A spring-driven toggle closes a 4000 A air circuit breaker by turning a 25.4 mm shaft of 42CrMo4 steel, and two of these cranks, 8.24 mm apart with the toggle's link between them, pass its push to the shaft. With the breaker closed, the link's 9.94 mm pin lies 30 mm from the shaft's axis, to the rear and 15° above the horizontal, and it swings down by 46° to open. Should a fault throw the contacts further, the crank must land after 49° on a fixed bar 16 mm thick, 5.7 mm behind and 46.7 mm above the axis. Each crank carries 0.8 kN at rest and an estimated 3 kN at a fault's peak, indoors with a greased pin; 2,000 are needed a year.

Two jobs set the shape: taking the toggle's pin and catching the shaft if it turns too far. One flat plate does both, with an arm for each, so the stop needs no extra part on the shaft.

The pin's eye is 30 mm from the axis, with 5 mm of steel round its 10 mm hole. At 3 kN it bears with 3000 / (10 × 4.76) = 63 MPa, little for S355. The other arm points up and forward at 150°, 38 mm out, and ends in a round nose of 8 mm radius. It meets the bar only after 49°, so it stays clear in normal opening.

The hub is 40 mm across and leaves 7.2 mm round the 25.5 mm bore for welding to the shaft. S355 is chosen because it welds readily. The shaft's 42CrMo4 does not: it is preheated to about 250 °C and cooled slowly, or it would crack beside the welds. The outline is laser-cut from 4.76 mm plate. The eyes of the pair are reamed together after welding, since the heat would otherwise leave them out of line and the pin would bind. Zinc plating follows.

The model, in OpenSCAD:

```openscad
// Main crank. One arm takes the toggle; the other meets a stop if a fault throws the contacts too far open.

$fn = 96;

function polar(radius, angle) = radius * [cos(angle), sin(angle)];

LINK_T = 4.76;
SHAFT_D = 25.4;
HUB_R = 20;
PIN_D = 10;
EYE_R = 10;
TOGGLE_HEAD = polar(30, 15);  // from the shaft
STOP_LUG = polar(38, 150);    // from the shaft
LUG_R = 8;
SHAFT_HOLE = SHAFT_D + 0.1;

module disc(d, centre = [0, 0]) {
    translate(centre) circle(d = d);
}

// Plate of that outline, from x = 0
module flat_piece(thick) {
    rotate([90, 0, 90]) linear_extrude(thick) children();
}

flat_piece(LINK_T)
    difference() {
        hull() {
            disc(2 * HUB_R);
            disc(2 * EYE_R, TOGGLE_HEAD);
            disc(2 * LUG_R, STOP_LUG);
        }
        disc(SHAFT_HOLE);
        disc(PIN_D, TOGGLE_HEAD);
    }
```
